This wheel carries and drives a machine that hangs from a painted steel pipe of 51 mm diameter. The axle lies square above the pipe, 65.5 mm from axis to axis. Its seat is 19.95 mm in diameter and 49 mm long, between a 26 mm collar and a 28 mm end washer that clamps the wheel. The collar's face is 25 mm from the pipe's vertical centre plane. A 6 mm key, 22 mm long with round ends, stands 2.5 mm above the shaft at the seat's middle.

Expect 900 N radially (1.4 kN for a moment at the end stops), 10 Nm of drive torque and 120 rpm. The wheel must also guide sideways, run without grease in wet air, and spare the pipe's paint. 240 are needed each year.

The axle's height fixes the running diameter: 2 × (65.5 - 25.5) = 80 mm. I make the wheel 100 mm across, so 10 mm of flange stands on each side of the pipe. The groove's radius is 26.5 mm, 1 mm more than the pipe's, so it centres itself and still has room when the plastic takes up water.

PA6 runs dry, is quiet and is kind to paint. The wheel is turned from cast nylon bar; 240 a year do not call for a mould, and so thick a section would mould badly.

It is 50 mm wide, which puts the clamping washer 1 mm clear of the axle's end. The keyway is broached right through. At 10 Nm the key presses with about 890 N on 16 × 2.5 mm, or 22 MPa. Wet nylon bears that.

The model, in OpenSCAD:

```openscad
// Wheel.

$fn = 180;

WHEEL_D = 100;
TREAD_D = 80;
WHEEL_W = 50;
GROOVE_R = 26.5;
AXLE_D = 20;
KEY_W = 6;
HUB_KEYWAY = 12.8;

h = WHEEL_W / 2;
chamfer = 1;
eps = 0.01;

// Half section of the wheel: x is the radius, y the height
module section() {
    difference() {
        polygon([
            [AXLE_D / 2, -h],
            [WHEEL_D / 2 - chamfer, -h],
            [WHEEL_D / 2, chamfer - h],
            [WHEEL_D / 2, h - chamfer],
            [WHEEL_D / 2 - chamfer, h],
            [AXLE_D / 2, h]
        ]);
        groove(TREAD_D, GROOVE_R);
    }
}

module groove(root_d, r) {
    translate([root_d / 2 + r, 0])
        circle(r);
}

module keyway() {
    translate([0, -KEY_W / 2, -h - eps])
        cube([HUB_KEYWAY, KEY_W, WHEEL_W + 2 * eps]);
}

difference() {
    rotate_extrude()
        section();
    keyway();
}
```
